- The fixed tip of a breaker pole: it carries 125 A when closed and takes the arc when the pole opens, up to 6 kA at 400 V.
- It sits on a copper pad 8 mm wide. The contact point is on the pad's centre line, 3 mm from its free end.
- The opposing tip is 6 mm long along the pad and 3 mm wide. Its centre lies 0.5 mm nearer the free end than the contact point. It presses with about 10 N.
- The opposing tip can follow 0.65 mm of wear at working heat, all of which may fall on this tip.
- It must not weld shut, nor come loose from the pad when hot.
- 400,000 a year.

Silver tin oxide resists welding and arc erosion while still conducting well. It is made from mixed powders, so the tip is pressed to shape and sintered. That favours a plain block.

Braze does not wet the oxide. A thin back of fine silver gives it a surface that does, over the whole underside.

The face is 5 x 5 mm. Across the pad that leaves 1 mm on each side of the 3 mm opposing tip, so the arm may wander sideways and still land on silver. Along the pad the tip ends 0.5 mm short of the free end, leaving a little copper for the braze.

It is 1.2 mm thick. After 0.65 mm of wear, 0.55 mm still covers the joint. Corners of 0.6 mm radius fill well in the die and do not chip.

The model, in build123d:

```python
"""Contact tip."""

from contextlib import contextmanager
from build123d import *

DRAFT = 0.5
FIXED_TIP = (5, 5)
TIP_T = 1.2


@contextmanager
def layer(root, tip, mode=Mode.ADD, draft=None):
    """A sketch, extruded from Z = root to Z = tip. Walls over 3 high get draft: a rib narrows toward its tip, a pocket widens."""
    with BuildSketch(Plane.XY.offset(root), mode=Mode.PRIVATE) as sketch:
        yield
    way = Vector(0, 0, tip - root)
    angle = DRAFT * (way.length > 3.01) if draft is None else draft
    solids = [Solid.extrude(face, way) for face in sketch.sketch.faces()]
    if angle:
        neutral, angle = Plane((0, 0, root), z_dir=way), -angle if mode == Mode.SUBTRACT else angle
        solids = [s.draft([f for f in s.faces() if abs(f.normal_at().Z) < 0.5], neutral, angle) for s in solids]
    add(solids, mode=mode)


size = FIXED_TIP

with BuildPart() as tip:
    with layer(0, TIP_T):
        RectangleRounded(*size, 0.6)

result = tip.part
```
